- One of two facing pads that hold a grape bunch by its stalk after the cut.
- Datum: the jaw's front face. Each jaw has an open-ended channel, 6 mm high, 5 mm deep and 22 mm long, to take the pad.
- With the jaws shut, their front faces are 12 mm apart. They always shut fully.
- Stalks are 5 to 8 mm thick, upright, and may lie anywhere along the channel.
- The bunch weighs up to 1 kg.
- It must not crush or cut the stalk. Sap, juice, sun.
- Four a year, plus spares.

Because the jaws always shut fully, the pad itself has to absorb the difference between a thin and a thick stalk. That calls for soft rubber, about 45 Shore A. It must be EPDM, which stands sun, sap and juice; natural rubber cracks in the sun.

I make it 10 mm deep: 5 mm glued into the channel and 5 mm standing out. Shut and empty, the pads leave 2 mm between them. A 5 mm stalk then presses 1.5 mm into each, and an 8 mm stalk 3 mm, which still leaves rubber behind it. With 1.5 mm less standing out on each pad, the thin stalk would hang loose.

Holding 1 kg at a friction of 0.5 on two faces takes 10 N. This rubber has a modulus of about 2 MPa, so over the pad's 6 mm height I expect π/4 × 2 × 6 × 1.5 = 14 N of grip on a 5 mm stalk, and 28 N on an 8 mm one. The thin stalk holds 1 kg only while the friction stays above 0.35, which is to be tested on wet stalks.

The pad fills the channel, 22 mm long and 6 mm high, so the metal above and below keeps it from rolling out. It is cut from 6 mm sheet with 1 mm corner radii. No mould is needed, and a worn pad is quickly replaced.

CAD program (FreeCAD, mm):

```python
"""Grip pad."""

import FreeCAD as App
import Part
from FreeCAD import Vector

GRIP_L = 22
GRIP_W = 10
GRIP_T = 6

grip = Part.makeBox(GRIP_L, GRIP_W, GRIP_T, Vector(-GRIP_L / 2, -GRIP_W / 2, -GRIP_T))
grip = grip.makeFillet(1, [e for e in grip.Edges if e.BoundBox.ZLength > GRIP_T / 2])

result = grip
Part.show(result)
```
